- Drive tyre for a 3.5 kg indoor robot that must grip hard floors and rugs and pull itself over 8 mm door strips.
- Rim (datum: its outer edge): 64.4 mm across, 18 wide, tapering 0.7° inwards.
- Ten keys on the rim, 2.4 wide and 1.1 high, run from 2.8 mm behind the outer edge to the inner edge.
- Rolling diameter wanted: 74 mm, for the speed.
- Room once fitted: 39 mm radius from the axle, but 38.3 mm to the rear edge of the floor's opening when the wheel hangs; a gearcase 0.6 mm outside the outer edge, with a pin's boss that reaches 0.8 mm in over the tread, 37.5 mm from the axle; a wall 2.6 mm beyond the inner edge.
- Load 9.7 N in use, 300 N if stepped on; drive torque 0.55 N m at most.
- Must not mark floors or come off; fitted without glue.
- Two per robot, 200,000 a year.

A soft TPE grips, doesn't need curing and moulds quickly at this volume. The bore is 63 mm, so the tyre stretches 0.7 mm in radius, or 2.2%, onto the rim and holds itself there. That brings it to about 75.4 mm across, 2% over the rolling size wanted but still 1.3 mm inside the 39 mm room, and 0.6 mm clear of the opening's rear edge when the wheel hangs. It doesn't clear the boss on the gearcase: its radius of 37.7 mm is 0.2 mm too much there, and the outer row of lugs rubs as the wheel turns. The tyre must be drawn 72.6 mm across, with lugs 1.5 mm high on the same band. Fitted, it is then 74 mm across, as wanted, and clears the boss by 0.5 mm.

Friction alone isn't trusted with the torque. Ten grooves fit the rim's keys: 0.55 / 0.0327 = 17 N, or 1.7 N per key. The band is 3.3 mm thick between grooves and 1.5 mm over them.

Three rows of 20 lugs, 2.2 mm high, catch the edge of a strip. Each row is turned half a pitch from the next, so some lug is always near the floor and the wheel runs more smoothly. The lugs are 4.4 mm wide at the tip and broader at the root, which stiffens them. Staggered lugs can't be drawn along the axle, so four slides form the tread, and the tyre is stripped off its core.

The model, in build123d:

```python
"""Tyre, drawn unstretched. Z is the axle and points outwards; z = 0 is the gearcase's face, and the rim's outer edge lies at z = -0.6."""

import math
from build123d import *

CUT = Mode.SUBTRACT
ASIDE = Mode.PRIVATE


def polar(r, angle, about=(0, 0)):
    return (about[0] + r * math.cos(math.radians(angle)), about[1] + r * math.sin(math.radians(angle)))


def slope(height, draft):
    return height * math.tan(math.radians(draft))


DRAFT = 0.7
LEAST_DRAFT = 0.55
TYRE_D = 74
TYRE_WIDTH = 18
TYRE_GAP = 0.6
LUGS = 20
LUG_HEIGHT = 2.2
RIM_D = 64.4
RIM_KEYS = 10
TYRE_STRETCH = 0.7
SEAM = 37  # where round faces close, clear of the planes that cut them


def outline(points, r=0):
    """A closed sketch. A point given as ((x, y), (x, y)) is reached by an arc through the first of the two."""
    here, edges = points[0], []
    for point in [*points[1:], points[0]]:
        if isinstance(point[0], tuple):
            edges.append(Edge.make_three_point_arc(here, *point))
            here = point[1]
        elif math.dist(here, point) > 1e-6:
            edges.append(Edge.make_line(here, point))
            here = point
    with BuildSketch() as sketch:
        add(Face(Wire(edges)))
        if r:
            fillet(sketch.vertices(), r)
    face = sketch.face()
    return face if face.normal_at().Z > 0 else -face


def rect(x0, x1, y0, y1, r=0):
    with BuildSketch() as sketch, Locations(((x0 + x1) / 2, (y0 + y1) / 2)):
        RectangleRounded(abs(x1 - x0), abs(y1 - y0), r) if r else Rectangle(abs(x1 - x0), abs(y1 - y0))
    return sketch.face()


def applied(solids, mode):
    if mode != ASIDE:
        add(solids, mode=mode)
    return solids


def pad(sketches, z0, z1, mode=Mode.ADD, draft=DRAFT, on=Plane.XY):
    """Extrudes sketches from z0 to z1 of a plane; they narrow by the draft on the way."""
    solids = []
    for face in sketches if isinstance(sketches, list) else [sketches]:
        solid = Solid.extrude(face, (0, 0, z1 - z0))
        if draft:
            walls = [f for f in solid.faces() if f.bounding_box().size.Z > abs(z1 - z0) / 2]
            solid = solid.draft(walls, Plane((0, 0, 0), z_dir=(0, 0, z1 - z0)), draft)
        solids.append(on.location * Pos(0, 0, z0) * solid)
    return applied(solids, mode)


def plate(sketches, z0, z1, mode=Mode.ADD, on=Plane.XY):
    """Extrudes sketches straight."""
    return pad(sketches, z0, z1, mode, 0, on)


def spun(profile, mode=Mode.ADD, start=SEAM, arc=360, at=(0, 0), on=Plane.XY):
    """Revolves a profile of (radius, height) about the plane's normal through at."""
    solid = Solid.revolve(Plane.XZ.location * outline(profile), arc, Axis.Z)
    return applied([on.location * Pos(*at) * Rot(0, 0, start) * solid], mode)


WHEEL_BACK = -TYRE_GAP - TYRE_WIDTH
KEY_END = -TYRE_GAP - 2.8


def rim_keys():
    return pad([Rot(0, 0, 360 * k / RIM_KEYS) * rect(RIM_D / 2 - 1.6, RIM_D / 2 + 1.1, -1.2, 1.2) for k in range(RIM_KEYS)], KEY_END, WHEEL_BACK, ASIDE, LEAST_DRAFT)


r, root, row, lean = TYRE_D / 2, TYRE_D / 2 - LUG_HEIGHT, TYRE_WIDTH / 3, slope(TYRE_WIDTH, DRAFT)
half, bore = math.degrees(2.2 / r), RIM_D / 2 - TYRE_STRETCH  # it is stretched onto the rim
lug = outline([polar(root - 0.4, -1.65 * half), polar(r, -half), ((r, 0), polar(r, half)), polar(root - 0.4, 1.65 * half)])
with BuildPart() as part:
    spun([(bore - lean, WHEEL_BACK), (root, WHEEL_BACK), (root, -TYRE_GAP), (bore, -TYRE_GAP)])
    for k in range(3):  # three staggered rows
        plate([Rot(0, 0, 360 / LUGS * (n + k / 2)) * lug for n in range(LUGS)], WHEEL_BACK + k * row, WHEEL_BACK + (k + 1) * row)
    add(rim_keys(), mode=CUT)

result = part.part
```
